A thruster hangs under an underwater vehicle's deck, and this piece fills the 41 mm between the thruster's flat and the deck's underside. About their common axis, with 0° along the thruster's shaft, the flat has four M3 threads 6 mm deep on an 11 mm radius at 0, 90, 180 and 270°, and a 4 mm pin standing 5 mm proud at 45° on a 14 mm radius; the 12 mm deck has an 8 mm hole in the middle and, on 14 mm, 5.5 mm holes at 135, 225 and 315° and a 4.1 mm hole at 45°. Thrust is 50 N either way, 52 mm below the flat, in salt water, and it takes 120 a year.

Acetal doesn't corrode and holds a thread, and a round body can be turned from rod in one go with its pilot. The diameter of 40 mm leaves 3.5 mm of wall outside the deck bolts' threads. Bending hardly matters: 50 N at 93 mm is 4.7 N m, or 0.7 MPa at the deck before the holes raise it.

The M3 screws would be very long if they ran right through. Instead their heads go down 6.5 mm bores onto a floor 8 mm thick, and M3 x 14 screws fill the 6 mm threads. That joint is made on the bench, before the deck covers the bores.

The deck bolts get M5 threads 15 mm deep, three diameters, for plastic. The 7.8 mm pilot centres the piece in the deck. The thruster's four screws would fit in four positions, so a hole for its pin allows only one. A tight 3.9 mm hole at the top holds a second pin for the deck.

CAD program (FreeCAD, mm):

```python
"""Pylon. Screwed to its thruster on the bench, then to the deck; a pin at each end lets it fit one way only."""

from math import cos, radians, sin

import FreeCAD as App
import Part
from FreeCAD import Vector

DECK_Z = 242
PIN_GRIP, PIN_PLAY, PIN_SPARE = 0.1, 0.1, 1  # a dowel pin's tight and slip holes in plastics, and the room at its tip
PITCH = {2: 0.4, 2.5: 0.45, 3: 0.5, 4: 0.7, 5: 0.8, 6: 1, 10: 1.5, 14: 1.5, 25: 1.5}
TAP_DRILL = {2: 1.6, 2.5: 2.05, 3: 2.5, 4: 3.3, 5: 4.2, 6: 5, 10: 8.5, 14: 12.5, 25: 23.5}
CLEAR = {2: 2.4, 2.5: 2.9, 3: 3.4, 4: 4.5, 5: 5.5, 6: 6.6}
THRUSTER_Z = 149
PAD_X, PAD_CIRCLE = 52, 11
PILOT_D, PILOT_L, PILOT_PLAY = 8, 3, 0.2  # locates a pylon in the deck
PIN = (4, 10)
PIN_IN = 5
PYLON_D, PYLON_H, PYLON_FLOOR, PYLON_BORE = 40, DECK_Z - THRUSTER_Z - PAD_X, 8, 6.5
PYLON_CIRCLE = 14
PYLON_ANGLES = (135, 225, 315)
PIN_ANGLE = 45
PYLON_TAP = 15
DIAMOND = [(PAD_CIRCLE, 0), (0, PAD_CIRCLE), (-PAD_CIRCLE, 0), (0, -PAD_CIRCLE)]
DOWN = Vector(0, 0, -1)
UP = Vector(0, 0, 1)


def level(points, z):
    return [Vector(x, y, z) for x, y in points]


def polar(r, angle):
    return r * cos(radians(angle)), r * sin(radians(angle))


def holes(shape, places, d, depth, way=DOWN):
    return shape.cut([Part.makeCylinder(d / 2, depth, place, way) for place in places])


def drill_depth(m, depth):
    return depth + 3 * PITCH[m]


def tapped(shape, places, m, depth):
    """Blind threads, drilled three pitches deeper."""
    shape = holes(shape, places, m, depth)
    return holes(shape, places, TAP_DRILL[m], drill_depth(m, depth))


def half_section(points):
    """The (radius, z) outline of a turned piece."""
    corners = [Vector(r, 0, z) for r, z in points]
    return Part.Face(Part.makePolygon(corners + corners[:1]))


PAD_PIN = polar(PYLON_CIRCLE, PIN_ANGLE)
PIN_SEAT = PIN[1] - PIN_IN + PIN_SPARE
PYLON_TAPS = [polar(PYLON_CIRCLE, a) for a in PYLON_ANGLES]
PYLON_PILOT = (PILOT_D - PILOT_PLAY) / 2
PYLON_OUTSIDE = [(PYLON_D / 2 - 0.5, 0), (PYLON_D / 2, 0.5), (PYLON_D / 2, PYLON_H - 0.5), (PYLON_D / 2 - 0.5, PYLON_H), (PYLON_PILOT, PYLON_H),
                 (PYLON_PILOT, PYLON_H + PILOT_L - 0.5), (PYLON_PILOT - 0.5, PYLON_H + PILOT_L)]

pylon = half_section([(0, 0), *PYLON_OUTSIDE, (0, PYLON_H + PILOT_L)]).revolve(Vector(0, 0, 0), UP, 360)
pylon = holes(pylon, level(DIAMOND, PYLON_H), CLEAR[3], PYLON_H)
pylon = holes(pylon, level(DIAMOND, PYLON_H), PYLON_BORE, PYLON_H - PYLON_FLOOR)
pylon = tapped(pylon, level(PYLON_TAPS, PYLON_H), 5, PYLON_TAP)
pylon = holes(pylon, level([PAD_PIN], PYLON_H), PIN[0] - PIN_GRIP, PIN_IN)
pylon = holes(pylon, level([PAD_PIN], 0), PIN[0] + PIN_PLAY, PIN_SEAT, UP)

result = pylon
Part.show(result)
```
